A hand-folded drone arm needs a click at each end of its swing, and this part makes it; each aircraft has four, so 400,000 are needed a year. It slides without turning on a fixed stem, 4.3 mm across, and two fixed prongs, 3.4 wide, that stand from 4.4 to 6.0 mm from the axis, inside a bore of at least 13.5 mm in the arm's root. The bore's flat floor turns under it by up to 120 degrees, and has straight V notches through its centre, 12.8 long and 0.7 deep with flanks at 30 degrees, placed 3 degrees beyond the arm's stops. A spring of 8.2 outside diameter and 0.7 wire presses from above with 10 N, and the click must hold well over the motor's 9.6 mN m.

The part rubs on ABS at every fold, so it is moulded in acetal, which slides well without grease.

It is a plate 1.4 thick and 13.1 across, with a 4.6 hole for the stem and two open slots, 3.65 wide, for the prongs. A straight ridge across the underside has the notches' 30 degree flanks and stands 0.8 high. Its crest is cut flat, so it seats on its flanks and never on the notch's bottom.

Because the notches lie 3 degrees past the stops, the ridge never quite seats and keeps pushing the arm home. It touches at its ends, 6.1 from the axis: 10 N x tan 30° x 6.1 mm = 35 mN m before friction, more than three times the motor's reaction.

A collar 1 mm high on top fits inside the spring and centres it, and its hole has a lead-in for blind assembly.

CAD program (CadQuery, mm):

```python
"""Detent. A plate with a ridge beneath. The spring presses the ridge into the arm's notches; two prongs keep it from turning.
Drawn about the stem's axis, z up, with its ridge home in a notch: the bore's floor is at z = 26.2, the notch's bottom at 25.5."""

import math
import cadquery as cq

STEM_D, PRONG = 4.4, (4.3, 6.1, 3.6)  # the detent slides on a stem and two prongs: from radius, to radius, width; all nominal, as their taper leaves them smaller here
DETENT_R, DETENT_Z, DETENT_T, RIDGE_Z = 6.1, 26.4, 1.4, 25.6  # with its ridge home in a notch
PLATE_R = 6.55
SPRING_COLLAR = 1
NOTCH_Z = 25.5
FLANK = 30
SPRING_D = 8.2
SPRING_WIRE = 0.7


def half_width(z):
    """Half the width of the ridge at the level z."""
    return (z - NOTCH_Z) / math.tan(math.radians(FLANK))


near, _, width = PRONG
top, hole, collar = DETENT_Z + DETENT_T, STEM_D / 2 + 0.1, SPRING_D / 2 - SPRING_WIRE - 0.1

plate = cq.Workplane("XY", origin=(0, 0, DETENT_Z)).circle(PLATE_R).extrude(DETENT_T)
prong_slots = (
    cq.Workplane("XY", origin=(0, 0, RIDGE_Z))
    .pushPoints([(side * (near - 0.05 + PLATE_R / 2), 0) for side in (1, -1)])
    .rect(PLATE_R, width + 0.05)
    .extrude(top - RIDGE_Z + 1)
)

low, high = half_width(RIDGE_Z), half_width(DETENT_Z)
ridge = (
    cq.Workplane("XZ")
    .polyline([(-low, RIDGE_Z), (low, RIDGE_Z), (high, DETENT_Z), (-high, DETENT_Z)])
    .close()
    .extrude(2 * DETENT_R, both=True)
    .intersect(cq.Workplane("XY", origin=(0, 0, NOTCH_Z)).circle(DETENT_R).extrude(top - NOTCH_Z))
)

bore = cq.Workplane("XY", origin=(0, 0, NOTCH_Z)).circle(hole).extrude(top - NOTCH_Z + 1)

spring_collar = (
    cq.Workplane("XZ")
    .polyline([
        (hole, top),
        (collar, top),
        (collar - 0.15, top + SPRING_COLLAR),
        (hole + 0.3, top + SPRING_COLLAR),
        (hole, top + SPRING_COLLAR - 0.4),
    ])
    .close()
    .revolve(360, (0, 0), (0, 1))
)

result = plate.cut(prong_slots).union(ridge).cut(bore).union(spring_collar)
```
